The machine's welded steel base stands on four bought levelling feet with M16 studs. Each foot needs a plate under the frame's corner to screw into: 80 a year.

Take the foot's axis and the underside of the frame as datum. An upright leg of 40 mm square steel tube stands in the corner, and two rails of the same tube butt against it. The rails' inner faces pass 13.5 mm from the axis, on two sides at right angles, and each rail starts at the leg, 13.5 mm short of the axis. At the machine's normal height the stud stands 25 mm above the datum, so it has to pass beside the tubes. The cabinet's outer faces are 55 mm from the axis, and the plate mustn't show beyond them. A lock nut, 24 mm across flats, tightens from below.

The machine weighs 450 kg, plus 14 kg of wafers and their boxes. On an uneven floor two diagonal feet can carry all of it. The frame is powder coated after welding.

As the frame is welded from mild steel tube, the plate is S235 too and is welded under both rails. It is a plain square with 5 mm corners, cut by laser.

Its worst load is 464 x 9.81 / 2 = 2.3 kN. The foot stands 13.5 mm inside the tubes, so the plate bends: 2.3 kN x 13.5 mm = 31 N m. One rail lies over 40 + 13.5 = 53.5 mm of the plate's length. Even if it carried the load alone, a section of 53.5 x 10 mm would see just under 35 MPa, about a seventh of the yield stress. The 10 mm thickness also gives the M16 thread five turns.

At 80 mm square the plate reaches 26.5 mm under each tube, enough to weld along, and ends 15 mm inside the cabinet's faces. The hole's edge is 5.5 mm from the tubes, so the stud can rise beside them.

The thread is drilled and tapped after welding, so heat can't distort it, and is masked for the coating.

The part in build123d (millimetres):

```python
"""Foot plate."""

from build123d import *

FOOT_PLATE = 80
FOOT_PLATE_T = 10
CUT, MIDDLE = Mode.SUBTRACT, [(0, 0)]
XY = Plane.XY


def pad(w, h, z0, z1, at=MIDDLE, r=0, on=XY, mode=Mode.ADD, turn=0):
    with BuildSketch(on.offset(z0)) as sketch:
        with Locations(*at):
            if r:
                RectangleRounded(w, h, r, rotation=turn)
            else:
                Rectangle(w, h, rotation=turn)
    extrude(sketch.sketch, amount=z1 - z0, dir=on.z_dir, mode=mode)


def boss(d, z0, z1, at=MIDDLE, on=XY, mode=Mode.ADD):
    with BuildSketch(on.offset(z0)) as sketch:
        with Locations(*at):
            Circle(d / 2)
    extrude(sketch.sketch, amount=z1 - z0, dir=on.z_dir, mode=mode)


def holes(d, z0, z1, at=MIDDLE, on=XY):
    boss(d, z0, z1, at, on, CUT)


with BuildPart() as part:
    pad(FOOT_PLATE, FOOT_PLATE, -FOOT_PLATE_T, 0, r=5)
    holes(16, -FOOT_PLATE_T, 0)

result = part.part
```
